Two jobs fall to this ring under a welding robot's wrist: it clamps the tool bearing and holds the seal below it. Heights count down from the bearing's lower face. The bearing is 90 mm across outside; its inner race, up to 74 mm, turns and must not be touched. The wrist's face lies 0.3 mm above the datum and has six M4 threads on a 103 mm circle. Round the bearing, in a step of the wrist 95.4 mm across, lies an O-ring of 2 mm cord, which this ring must squeeze to 1.5 mm. A shaft seal of 70 by 85 by 8 mm runs on the tool flange, whose 88 mm disc turns from 10 mm down. A setting key must find the tool's zero here, midway between two screws. Spatter and splashing reach the ring from below. Yearly need: 400.

Only 10 mm lies between the bearing and the turning disc, so the ring is 9 mm thick and runs 1 mm clear. The seal takes 8 of that, in an 85 mm seat open from below. The remaining 1 mm is a lip that reaches in to 78 mm. It stops the seal and presses on the bearing's outer race, but stays clear of the inner one. Because the wrist's face is 0.3 mm back, the screws' force goes into the bearing. The flat top also squeezes the O-ring, which keeps splashes that enter this gap from the bearing.

Six counterbored holes sink the M4 heads. An outside diameter of 116 mm leaves 2.5 mm of metal outside the counterbores, and 1 mm at the chamfered edge. A reamed 6 mm hole on the same circle takes a pin for the zero setting.

The loads are small and the ring sits at the end of the arm, so it is aluminium, turned from tube and painted.

CAD program (build123d, mm):

```python
"""Seal ring. The bearing's lower face lies at z = -100, and the tool is toward -z."""

import math
from dataclasses import dataclass
from build123d import *

PITCH = {3: 0.5, 4: 0.7, 5: 0.8, 6: 1, 8: 1.25, 10: 1.5, 12: 1.75}
CLEAR = {3: 3.4, 4: 4.5, 5: 5.5, 6: 6.6, 8: 9, 10: 11, 12: 13.5}
POINT = 140  # drill point
LEFT, RIGHT, BACK, FORE, DOWN, UP = (Vector(*v) for v in [(-1, 0, 0), (1, 0, 0), (0, -1, 0), (0, 1, 0), (0, 0, -1), (0, 0, 1)])
ZERO_KEY = 6
RING_Z1 = -100
SEAL_RING_T = 9
J6_SEAL = (70, 85, 8)
SEAL_RING_D = 116
SEAL_RING_BOLTS = (103, 6)


def facing(at, out):
    return Plane(origin=at, x_dir=FORE if abs(out.X) > 0.9 else RIGHT, z_dir=out)


def round_about(at, out, pcd, angles):
    return [facing(at, out).from_local_coords(Vector(pcd / 2, 0).rotate(Axis.Z, angle)) for angle in angles]


def ring(at, out, pcd, count, start=0):
    """The points of a bolt circle."""
    return round_about(at, out, pcd, [start + 360 * k / count for k in range(count)])


def outline(plane, corners):
    """A face through corners (u, v) or (u, v, radius)."""
    spots, turns = [Vector(*c[:2]) for c in corners], []
    for k, (corner, p) in enumerate(zip(corners, spots)):
        a, b = (spots[k - 1] - p).normalized(), (spots[(k + 1) % len(spots)] - p).normalized()
        half, r = math.radians(a.get_angle(b)) / 2, corner[2] if len(corner) > 2 else 0
        turns.append((p + a * (r / math.tan(half)), p + (a + b).normalized() * (r / math.sin(half) - r), p + b * (r / math.tan(half))) if r else (p,))
    edges = []
    for turn, after in zip(turns, turns[1:] + turns[:1]):
        edges += [Edge.make_three_point_arc(*turn)] if len(turn) > 1 else []
        edges += [Edge.make_line(turn[-1], after[0])] if (turn[-1] - after[0]).length > 1e-6 else []
    return plane * Face(Wire(edges))


def turned(profile, at=(0, 0, 0), way=UP):
    """A profile of (diameter, height) or (diameter, height, corner radius), revolved."""
    return facing(at, way) * Solid.revolve(outline(Plane.XZ, [(p[0] / 2, *p[1:]) for p in profile]), 360, Axis.Z)


@dataclass
class Holes:
    """Holes of one kind: drill, tap (d is the thread), ream, or flat (a counterbore). `depth` is that of the full size."""
    name: str
    at: list
    out: Vector
    kind: str
    d: float
    depth: float
    over: float = 0

    @property
    def drill(self):
        return round(self.d - PITCH[self.d] + 0.01, 1) if self.kind == "tap" else round(self.d - 0.2, 1) if self.kind == "ream" else self.d

    @property
    def drilled(self):
        return self.depth + (2 * PITCH[self.d] if self.kind == "tap" else 1 if self.kind == "ream" else 0)

    @property
    def tip(self):
        return self.drilled + (0 if self.kind == "flat" else self.drill / 2 / math.tan(math.radians(POINT / 2)))

    def solids(self):
        step = [(self.drill, -self.depth), (self.d, -self.depth)] if self.drill < self.d else []
        return [turned([(0, -self.tip), (self.drill, -self.drilled), *step, (self.d, self.over), (0, self.over)], p, self.out) for p in self.at]


def machine(cuts):
    """Takes the features off the piece that is being built."""
    for cut in cuts:
        add(cut.solids(), mode=Mode.SUBTRACT, clean=False)


SEAL_RING_Z = RING_Z1 - SEAL_RING_T
SEAL_RING_PROFILE = [
    (J6_SEAL[1] + 1, SEAL_RING_Z), (SEAL_RING_D - 3, SEAL_RING_Z), (SEAL_RING_D, SEAL_RING_Z + 1.5), (SEAL_RING_D, RING_Z1), (78, RING_Z1), (78, SEAL_RING_Z + J6_SEAL[2]),
    (J6_SEAL[1], SEAL_RING_Z + J6_SEAL[2]), (J6_SEAL[1], SEAL_RING_Z + 0.5)]
SEAL_RING_CUTS = [
    Holes("screws", ring((0, 0, SEAL_RING_Z), DOWN, *SEAL_RING_BOLTS), DOWN, "drill", CLEAR[4], SEAL_RING_T + 1),
    Holes("screw seats", ring((0, 0, SEAL_RING_Z), DOWN, *SEAL_RING_BOLTS), DOWN, "flat", 8, 4.5),
    Holes("zero pin", [(0, -SEAL_RING_BOLTS[0] / 2, SEAL_RING_Z)], DOWN, "ream", ZERO_KEY, SEAL_RING_T + 1)]

with BuildPart() as seal_ring:
    add(turned(SEAL_RING_PROFILE))
    machine(SEAL_RING_CUTS)

result = seal_ring.part
```
